This frame carries the drive of a bench pump inside a plastic case with 160 mm of room across; 2,000 are needed a year. Measured from the mid-plane (x), the front mounting face (y, rearward) and the floor's underside (z), the front takes a 56.4 mm square motor, inserted from the front at z 47, its mount's M4 screws at x ±35, z 24 and 61, and the case's screws at x ±58, z 15 and 85; the floor takes a supply (M3 at x -20, y 112 and 167), a deck (M3 at x ±60, y 130 and 206), an M4 earth stud (x 48, y 94) and air for the motor; the rear face, at y 223, takes a 47 × 27.5 inlet (x 24, z 24), a D-sub 15 (x 24, z 57.5), a 50 mm fan (x -26, z 85) and the shell's M3 screws (x ±61, z 15 and 105). A hand may press down with 40 N, 54 mm ahead of the front face, and air openings must stop a 2.5 mm probe.

The frame must hold the motor square under a hand's push and give the supply, deck and rear fittings a metal seat. One 1.5 mm galvanised sheet does this, punched on a turret and bent into a floor with two end walls.

The front wall joins the floor only at its foot. Pushed with 40 N × 54 mm = 2,160 N mm, it would tip by 2,160 × 47 / (205,000 × 38) = 0.013 rad, or 0.7 mm at the hand. So its sides turn back as wings and are riveted to the floor's 14 mm lips.

The 58 mm window passes the motor with 0.8 mm a side. Collars drawn 1.3 mm out of the sheet give the M3 screws of shell and deck 2.8 mm of thread. The air slots are 2.2 mm wide, under the probe's 2.5. Three bridges lanced from the floor hold cable ties.

The part in build123d (millimetres):

```python
"""Chassis. Here the front mounting face lies at y 22 and the floor's underside at z 17; the brief measures from these."""

from build123d import *

CUT = Mode.SUBTRACT
SIDES = (-1, 1)
UP = (0, 0, 1)
DOWN = (0, 0, -1)
AFT = (0, 1, 0)
RIGHT = (1, 0, 0)
WALL = 3
REAR_Y = 248
FRONT_SCREWS = [(s * 58, z) for s in SIDES for z in (32, 102)]
REAR_SCREWS = [(s * 61, z) for s in SIDES for z in (32, 122)]
SHEET, BEND_R, CHASSIS_W, FLOOR_Z, MOTOR_Y, LIP_H = 1.5, 1.5, 136, 17, 22, 14
PLATE_Y, FRONT_TOP, REAR_TOP, LIP_Y, MOTOR_WINDOW = REAR_Y - WALL, 112, 132, (30, 237), 58
WING_GAP, WING_END, WING_Z, RIVET, RIVET_D = 0.5, 60, 21, (52, 26), 3  # wings of the front wall swing back outside the lips, and are riveted to them
WING_X = CHASSIS_W / 2 + BEND_R + SHEET + WING_GAP
DECK_SCREWS = [(s * 60, y) for s in SIDES for y in (152, 228)]
BRIDGE = (22, 5, 3)
FLOOR_TIES = [(28, 165), (22, 103), (-56, 103)]
COLLAR_H = 1.3
STUD = (48, 116)
SUPPLY = (-20, 161.5)
SUPPLY_SCREWS = [(SUPPLY[0], SUPPLY[1] + s * 27.5) for s in SIDES]
INLET = (24, 41)
INLET_CUT = (47, 27.5)
PORT = (24, 74.5)
PORT_LUG = 16.65
PORT_CUT = [(-12.3, -5, 2.5), (12.3, -5, 2.5), (14.1, 5, 2.5), (-14.1, 5, 2.5)]
PORT_LOCKS = [(PORT[0] + s * PORT_LUG, PORT[1]) for s in SIDES]
FAN = (-26, 102)
FAN_PITCH = 40
FAN_SCREWS = [(FAN[0] + i * FAN_PITCH / 2, FAN[1] + j * FAN_PITCH / 2) for i in SIDES for j in SIDES]
SLOT, SLOT_PITCH = (2.2, 12), (4.4, 14.5)
INTAKE, VENTS = [[(x + (i - (n - 1) / 2) * SLOT_PITCH[0], y + (j - (m - 1) / 2) * SLOT_PITCH[1]) for i in range(n) for j in range(m)] for x, y, n, m in ((0, 64, 17, 2), (*FAN, 7, 3))]
AXIS_Z = 64
MOUNT_SCREWS = [(s * 35, v) for s in SIDES for v in (14, -23)]


def rod(d, start, end, at=(0, 0)):
    return Solid.make_cylinder(d / 2, abs(end - start), Plane((*at, min(start, end))))


def round_corners(sketch, corners):
    """Rounds the corners (x, y, radius) of the sketch that is being drawn."""
    for x, y, radius in corners:
        fillet(sketch.vertices().sort_by_distance((x, y, 0))[0], radius)


def outline(points):
    """A face through points (x, y), or (x, y, corner radius)."""
    with BuildSketch() as sketch:
        Polygon(*[p[:2] for p in points], align=None)
        round_corners(sketch, [p for p in points if len(p) == 3])
    face = sketch.face()
    return face if face.normal_at().Z > 0 else -face


def bent(points):
    """The section of a sheet along its middle line."""
    with BuildSketch() as section:
        with BuildLine():
            FilletPolyline(*points, radius=BEND_R + SHEET / 2)
        trace(line_width=SHEET)
    return section.sketch


def add_bridges(ties, z):
    """Bridges for cable ties, lanced up from a sheet whose underside lies at z."""
    length, width, high = BRIDGE
    for x, y in ties:
        for lift, mode in ((SHEET, Mode.ADD), (0, CUT)):
            ramp = outline([(-length / 2, 0), (length / 2, 0), (length / 2 - high, high), (high - length / 2, high)])
            extrude(Plane((x, y, z + lift), AFT, RIGHT) * ramp, amount=width / 2, both=True, mode=mode)


half, mid = SHEET / 2, FLOOR_Z + SHEET / 2
lip = CHASSIS_W / 2 + BEND_R + half
front, rear, floor = Plane.XZ.offset(-MOTOR_Y - SHEET), Plane.XZ.offset(-PLATE_Y), Plane.XY.offset(FLOOR_Z)
with BuildPart() as chassis:
    extrude(Plane.YZ * bent([(MOTOR_Y + half, FRONT_TOP), (MOTOR_Y + half, mid), (PLATE_Y - half, mid), (PLATE_Y - half, REAR_TOP)]), amount=CHASSIS_W / 2, both=True)
    extrude(Plane.XZ.offset(-LIP_Y[0]) * bent([(-lip, FLOOR_Z + LIP_H), (-lip, mid), (lip, mid), (lip, FLOOR_Z + LIP_H)]), amount=LIP_Y[1] - LIP_Y[0], dir=AFT)
    wings = bent([(-WING_X - half, WING_END), (-WING_X - half, MOTOR_Y + half), (WING_X + half, MOTOR_Y + half), (WING_X + half, WING_END)])
    extrude(Plane.XY.offset(WING_Z) * wings, amount=FRONT_TOP - WING_Z, dir=UP)
    add(Plane.YZ * rod(RIVET_D + 0.1, -CHASSIS_W, CHASSIS_W, RIVET), mode=CUT)
    with BuildSketch(front):
        with Locations((0, AXIS_Z)):
            Rectangle(MOTOR_WINDOW, MOTOR_WINDOW)
        with Locations(*FRONT_SCREWS, *[(x, AXIS_Z + v) for x, v in MOUNT_SCREWS]):
            Circle(2.5)
    with BuildSketch(rear):
        with Locations(INLET):
            Rectangle(*INLET_CUT)
        add(Pos(*PORT) * outline(PORT_CUT))
        with Locations(*PORT_LOCKS):
            Circle(1.6)
        with Locations(*FAN_SCREWS):
            Circle(2.75)
        with Locations(*VENTS):
            SlotOverall(SLOT[1], SLOT[0], rotation=90)
    with BuildSketch(floor):
        with Locations(STUD, *SUPPLY_SCREWS):
            Circle(2)
        with Locations(*INTAKE):
            SlotOverall(SLOT[1], SLOT[0], rotation=90)
    extrude(amount=SHEET, mode=CUT)
    for plane, holes in ((rear, REAR_SCREWS), (Plane(floor.origin + (0, 0, SHEET), RIGHT, DOWN), [(x, -y) for x, y in DECK_SCREWS])):
        add([plane * rod(3 + SHEET, 0, SHEET + COLLAR_H, at) for at in holes])  # collars, tapped M3
        add([plane * rod(3, 0, SHEET + COLLAR_H, at) for at in holes], mode=CUT)
    add_bridges(FLOOR_TIES, FLOOR_Z)

result = chassis.part
```
